- The upright rail of a two-axis stage, 415 mm long. Heights are from its back, lengths from its lower end.
- Holds two hardened 6 mm shafts along its whole length, centres 16.5 mm either side of the middle and 40 mm up. Rollers 22 mm across and 10 mm thick run outside them, centres 29.5 mm from the middle.
- A 15 mm belt passes at 39.8 to 43.4 mm and returns at 17.6 to 21.2 mm. Its 23 mm wide clamp reaches down to 36.4 mm.
- End blocks: two M5 screws each, on the middle line at 7 and 30.5 mm, reaching 10 mm in.
- Bracket behind: 4 mm pins, 4 mm proud, at 18 and 238 mm; M5 screws 12 mm either side at 48, 138 and 228 mm, into threaded bars 8 x 4 mm.
- A sensor on one flank, on an M3 square nut, 25.5 mm up.
- The same section also serves a bench rail, whose feet need M5 slot nuts 13.5 mm up each flank.
- 300 a year.

Everything except the pin holes and end threads runs the full length, so this is an extrusion in 6063-T6, sawn to length. The section is 45 x 45 mm, narrowing to 35 mm at the top so that the rollers' rims clear it by 1 mm.

Each shaft's centre lies 1 mm inside the narrow flank. The seat therefore wraps more than half of it, and its mouth is 5.7 mm for a 6 mm shaft. The die leaves the seat open; wheels then roll the lips shut and leave a small furrow in each.

A channel 24 mm wide and 9.5 mm deep takes the belt and its clamp, and the hollow takes the return run. T-slots in back and flanks hold the nuts wherever they are needed. Two cored ports take the end screws, tapped M5 for 12 mm.

The lower pin gets a round hole and sets the height. The upper gets a slot 5 mm long, which squares the rail without fighting the pin spacing.

CAD program (FreeCAD, mm):

```python
"""V profile, the upright rail; H is the bench rail. With a hole and a short slot in its back for the bracket's two pins."""

import math
import FreeCAD as App
import Part
from FreeCAD import Vector

PITCH = {2.5: 0.45, 3: 0.5, 4: 0.7, 5: 0.8}
PROFILE_L = {"H": 545, "V": 415}
V_FOOT = 75.5                         # V's lower block above H's underside
WIDTH, HEIGHT, WALL, DIE_R = 45, 45, 2, 0.4
SHOULDER_Z, LEDGE_X, LEDGE_Z, CROWN_X = 31, 19, 34, 17.5
CHANNEL_X, CHANNEL_Z = 12, 35.5
SLOT_M5 = (5.3, 2, 8.5, 6.5)          # mouth, lip, width, depth, for M5 nuts of 8 x 4
SLOT_M3 = (3.2, 1.5, 6, 4.5)          # for DIN 562 M3
FOOT_SLOT_Z, SENSOR_SLOT_Z = 13.5, 25.5
BASE_SLOT_X = 12
PORT_Z, PORT_BOSS, PORT_THREAD = (7, 30.5), 4.5, 12
GUIDE_D, GUIDE_X, GUIDE_Z = 6, 16.5, 40
SEAT_FLARE = 12                       # the die leaves each shaft's seat open, with flanks at this angle
FURROW_OFF, FURROW_W, FURROW_H = 4, 0.8, 0.6   # left by the wheels that roll the seat's lips onto the shaft
BLOCK_L = 55
TOOL_Z = 58.5
PLATE_T = 10
DOWEL_D = 4
COLUMN_PIN_Z, PIN_SLOT_L = (80, 300), 5      # the lower pin sets V's height and bears its weight, the upper sets it square
RAIL_FOOT = V_FOOT + BLOCK_L - TOOL_Z - PLATE_T   # V's lower end above the top of the bracket's base plate, where the COLUMN heights start
SIDES = (-1, 1)


def polar(r, angle, x=0, y=0):
    return x + r * math.cos(math.radians(angle)), y + r * math.sin(math.radians(angle))


def both_halves(half):
    """A symmetric outline from its right half, which is listed from the bottom up."""
    return half + [(-x, y, r) for x, y, r in reversed(half)]


def outline(points):
    """A face through square corners (x, z, radius)."""
    corners = [Vector(x, 0, z) for x, z, _ in points]
    arcs = []
    for i, corner in enumerate(corners):
        radius = points[i][2]
        before = (corners[i - 1] - corner).normalize()
        after = (corners[(i + 1) % len(corners)] - corner).normalize()
        middle = corner + (before + after) * (radius * (1 - math.sqrt(0.5)))
        arcs.append((corner + before * radius, middle, corner + after * radius))
    edges = []
    for i, arc in enumerate(arcs):
        edges.append(Part.LineSegment(arcs[i - 1][2], arc[0]).toShape())
        edges.append(Part.Arc(*arc).toShape())
    return Part.Face(Part.Wire(edges))


def t_slot(size):
    """A T-slot's corners as (along the face, into it)."""
    mouth, lip, width, depth = size
    half = [(mouth / 2, 0), (mouth / 2, lip), (width / 2, lip), (width / 2, depth)]
    return [(-a, b) for a, b in half] + half[::-1]


PROFILE_OUTLINE = both_halves(
    [(BASE_SLOT_X + a, b, DIE_R) for a, b in t_slot(SLOT_M5)] + [(WIDTH / 2, 0, 1)]
    + [(WIDTH / 2 - b, z + a, DIE_R) for z, size in ((FOOT_SLOT_Z, SLOT_M5), (SENSOR_SLOT_Z, SLOT_M3)) for a, b in t_slot(size)]
    + [(x, z, DIE_R) for x, z in ((WIDTH / 2, SHOULDER_Z), (LEDGE_X, SHOULDER_Z), (LEDGE_X, LEDGE_Z), (CROWN_X, LEDGE_Z),
                                  (CROWN_X, HEIGHT), (CHANNEL_X, HEIGHT), (CHANNEL_X, CHANNEL_Z))])
HOLLOW_X = (WIDTH / 2 - SLOT_M5[3] - WALL, WIDTH / 2 - SLOT_M3[3] - WALL)
HOLLOW_Z = (SLOT_M5[3] + WALL, FOOT_SLOT_Z + SLOT_M5[2] / 2 + WALL, CHANNEL_Z - WALL)
PROFILE_HOLLOW = both_halves([   # the belt's way back
    (PORT_BOSS, PORT_Z[0] + PORT_BOSS, 2.5), (PORT_BOSS, HOLLOW_Z[0], DIE_R), (HOLLOW_X[0], HOLLOW_Z[0], 1),
    (HOLLOW_X[0], HOLLOW_Z[1], 1), (HOLLOW_X[1], HOLLOW_Z[1], DIE_R), (HOLLOW_X[1], HOLLOW_Z[2], 1),
    (PORT_BOSS, HOLLOW_Z[2], 1), (PORT_BOSS, PORT_Z[1] - PORT_BOSS, 4)])
RAIL_PINS = [z - RAIL_FOOT for z in COLUMN_PIN_Z]


def profile(length, rolled):
    """As extruded, each seat is an open trough that takes its shaft from the side; rolling closes its lips."""
    root = polar(GUIDE_D / 2, 90 + SEAT_FLARE, GUIDE_X)
    mouth = polar(GUIDE_D / 2, SEAT_FLARE, *root)
    along = Vector(0, 1, 0)
    rail = outline(PROFILE_OUTLINE).extrude(along * length)
    rail = rail.cut(outline(PROFILE_HOLLOW).extrude(along * length))
    for side in SIDES:
        rail = rail.cut(Part.makeCylinder(GUIDE_D / 2, length, Vector(side * GUIDE_X, 0, GUIDE_Z), along))
        if rolled:
            grooves = [[(CROWN_X, s * FURROW_OFF - FURROW_W / 2), (CROWN_X, s * FURROW_OFF + FURROW_W / 2),
                        (CROWN_X - FURROW_H, s * FURROW_OFF)] for s in SIDES]
        else:
            grooves = [[(root[0], -root[1]), (mouth[0], -mouth[1]), mouth, root]]
        for groove in grooves:
            points = [Vector(side * x, 0, GUIDE_Z + z) for x, z in groove]
            rail = rail.cut(Part.Face(Part.makePolygon(points + points[:1])).extrude(along * length))
    for z in PORT_Z:
        rail = rail.cut(Part.makeCylinder((5 - PITCH[5]) / 2, length, Vector(0, 0, z), along))
        for y in (0, length - PORT_THREAD):
            rail = rail.cut(Part.makeCylinder(5 / 2, PORT_THREAD, Vector(0, y, z), along))
    return rail.removeSplitter()


rolled = True

blank = profile(PROFILE_L["V"], rolled)

pin_hole = Part.makeCylinder(DOWEL_D / 2, PORT_Z[0], Vector(0, RAIL_PINS[0], 0))

r = DOWEL_D / 2
low = RAIL_PINS[1] - (PIN_SLOT_L - DOWEL_D) / 2
high = RAIL_PINS[1] + (PIN_SLOT_L - DOWEL_D) / 2
pin_slot = Part.Face(Part.Wire([
    Part.LineSegment(Vector(r, low, 0), Vector(r, high, 0)).toShape(),
    Part.Arc(Vector(r, high, 0), Vector(0, high + r, 0), Vector(-r, high, 0)).toShape(),
    Part.LineSegment(Vector(-r, high, 0), Vector(-r, low, 0)).toShape(),
    Part.Arc(Vector(-r, low, 0), Vector(0, low - r, 0), Vector(r, low, 0)).toShape(),
])).extrude(Vector(0, 0, PORT_Z[0]))

result = blank.cut(pin_hole).cut(pin_slot).removeSplitter()
Part.show(result)
```
